A hand-sized work lamp needs a clear cover in front of its LEDs.

Datum: the seat in the lamp's housing, on the light's axis; "up" is toward the LEDs.
- Housing: a round recess 21.4 mm across with a flat seat. Through the seat is an opening 18.5 mm across, which widens downward.
- From above, a reflector's rim, 18.4 to 20.4 mm across, comes down to 1.2 mm above the seat and must hold the cover in place. No glue or screws.
- Five 5 mm LEDs: one on the axis, four at the corners of a 9.3 mm square. Their tips may come as low as the seat's level.
- The cover should stand no more than 1.5 mm below the seat.
- It gets wiped, and sits in solder fumes, away from the iron's heat.
- 100,000 a year.

A flat disc 1.2 mm thick would fill the gap under the reflector, but the LEDs' tips would strike it. So the cover is dished. A flange 20.4 mm across and 1.2 mm thick is trapped between seat and reflector, and the middle drops through the opening.

The dropped panel's inner face lies 0.1 mm below the seat, clear of the LEDs' tips. It is flat out to 7.7 mm from the axis, while the outer LEDs' tips are 6.6 mm out. But the LEDs' domes, 2.5 mm in radius, reach further out than that: with the tips at the seat's level, the outer ones would cut 0.03 mm into an inner slope that ran from 7.4 to 8.8 mm from the axis. So the slope lies 0.3 mm further out, from 7.7 to 9.1 mm. This gives the domes 0.17 mm of room and leaves the sloping wall about 0.9 mm at its thinnest. The panel is also 1.2 mm thick, so its outer face stands 1.3 mm below the seat.

At the seat the dish measures 18.2 mm, which centres it in the 18.5 mm opening. Its sloping side draws from the mould.

Acrylic is clear, moulds well and stands wiping. With walls of 0.9 to 1.2 mm and no thick spot, it cools without sink marks in the light's path.

CAD program (CadQuery, mm):

```python
"""Window. z = 0 lies on the light's axis, 7.3 mm above the seat; +z is toward the LEDs."""

import cadquery as cq

WINDOW_R = 10.2
WINDOW_SEAT = -7.3
WINDOW_TOP = -6.1


def turned(*corners):
    """The outline (radius, z) revolved about z."""
    return cq.Workplane("XZ").polyline(corners).close().revolve(360, (0, 0, 0), (0, 1, 0))


r, seat, top = WINDOW_R, WINDOW_SEAT, WINDOW_TOP

result = turned(
    (0, seat - 1.3),
    (r - 2.1, seat - 1.3),
    (r - 1.1, seat),
    (r, seat),
    (r - 0.05, top),
    (r - 1.1, top),  # from here the slope clears the outer LEDs' domes
    (r - 2.5, seat - 0.1),
    (0, seat - 0.1),
)
```
